The suction slot in the belly of a pool robot is 24 long and 150 wide, and the belly rides 14 mm above the pool floor. At that height the suction spreads too far to lift sand. We want a barrier across the belly before the slot and another behind it, closing most of the gap.

Heights are from the underside of the belly, which is 2.8 thick. For each barrier the belly has a row of five 4.0 holes, 50 apart, centred on the robot and 24 from the slot's middle. The pool floor is at -14. Inside the robot, the bottom of the filter basket, which lifts out, is at 8. Drain covers and twigs must pass underneath in both directions, and the barrier must come back to shape.

Fitting is by hand from below, without tools if possible. It lives in chlorinated or salt water and is left to dry in the sun. 80,000 a year.

Silicone folds over a drain cover, springs back, and stands chlorine and sun. The lip is pressed in one piece with its fasteners.

The blade is 226 long, so it overlaps the slot by 38 at each end. It hangs 10 mm below the belly and leaves 4 to the pool floor: 226 x 4 = 900 mm² under each lip, against 3,160 without it. It tapers from 1.4 thick to 0.8 at the tip, so the bend spreads over the blade instead of sitting at the foot, either way.

A foot 10 wide and 2 thick lies flat on the belly and keeps the blade upright. Five studs rise from it. Their 4 mm necks are 2.7 long in a 2.8 floor, which draws the foot up lightly. Their heads are 5.6 across and taper to 3, where each runs out into a tail 3 thick and 20 long. Without tails they can't be brought through the 4 mm holes by hand: the taper jams with 1.2 of it in the hole, 1.6 short of the belly's inner face, so there is nothing to grip, and a push on the foot mostly squashes the soft neck. The tail slips through and stands 18 out of the hole inside before the head jams. With the basket out, the tails are pulled from inside, wetted with soapy water, and cut off at the heads, since the basket stands only 1.8 above them. That costs a reach inside and a knife. The mould parts through blade and studs.

The part in build123d (millimetres):

```python
"""Inlet lip. It keeps the suction near the floor and folds over debris; its studs are pulled through the belly, whose underside lies on z = 0."""

from math import atan2, cos, radians, tan
from build123d import *

Z = Vector(0, 0, 1)
TUB_WALL = 2.8
FLOOR_Z = 14
LIP_L = 226
LIP_Z = 4
LIP_FOOT = (10, 2)
LIP_STUDS = (-100, -50, 0, 50, 100)
LIP_STUD = 4
LIP_TAIL = (3, 20)  # thickness and length; it pulls the stud's head through the belly and is then cut off at the head


def outline(corners, inset=0.0):
    """A closed wire through corners (u, v) or (u, v, radius), moved inward by inset."""
    points = [Vector(c[0], c[1]) for c in corners]
    sense = 1 if sum(a.cross(b).Z for a, b in zip(points, points[1:] + points[:1])) > 0 else -1
    turns = []
    for k, (p, corner) in enumerate(zip(points, corners)):
        a, b = (p - points[k - 1]).normalized(), (points[(k + 1) % len(points)] - p).normalized()
        p = p + Z.cross(a + b) * (sense * inset / (1 + a.dot(b)))
        bend = atan2(a.cross(b).Z, a.dot(b))
        if len(corner) > 2:
            r = max(corner[2] - inset * (1 if bend * sense > 0 else -1), 0.3)
            run = r * tan(abs(bend) / 2)
            turns.append((p - a * run, p + (b - a).normalized() * (r / cos(bend / 2) - r), p + b * run))
        else:
            turns.append((p,))
    edges = []
    for turn, following in zip(turns, turns[1:] + turns[:1]):
        edges += [Edge.make_three_point_arc(*turn)] if len(turn) > 1 else []
        edges.append(Edge.make_line(turn[-1], following[0]))
    return Wire(edges)


def prism(plane, corners, length, draft=0.0, inset=0.0):
    """An outline drawn out along the plane's normal (against it, if length is negative), narrowing by the draft."""
    start = plane * outline(corners, inset)
    if not draft:
        return Solid.extrude(Face(start), plane.z_dir * length)
    return Solid.make_loft([start, plane.offset(length) * outline(corners, inset + abs(length) * tan(radians(draft)))], ruled=True)


def flank(y):
    """The plane at y, with x and z as its coordinates; its normal points to -y."""
    return Plane.XZ.offset(-y)


def across(corners, inset=0.0, half=230):
    """A side outline drawn out over the width."""
    return prism(flank(half), corners, 2 * half, inset=inset)


def turned(profile, at=(0, 0, 0)):
    """A profile (r, z) or (r, z, radius) revolved about an upright axis."""
    return Solid.revolve(Face(Plane.XZ * outline(profile)), 360, Axis.Z).moved(Pos(*at))


half, thick, tip = LIP_FOOT[0] / 2, LIP_FOOT[1], LIP_Z - FLOOR_Z
r, neck = LIP_STUD / 2, TUB_WALL - 0.1
tail, end = LIP_TAIL[0] / 2, neck + 3.5 + LIP_TAIL[1]
with BuildPart() as lip:
    add(across([(-half, 0), (half, 0), (half, -thick, 1), (0.7, -thick, 1), (0.4, tip), (-0.4, tip), (-0.7, -thick, 1), (-half, -thick, 1)], half=LIP_L / 2))
    add([turned([(0, 0), (r, 0), (r, neck), (r + 0.8, neck), (r + 0.8, neck + 0.5), (tail, neck + 3.5), (tail, end), (0, end)], (0, y, 0)) for y in LIP_STUDS])

result = lip.part
```
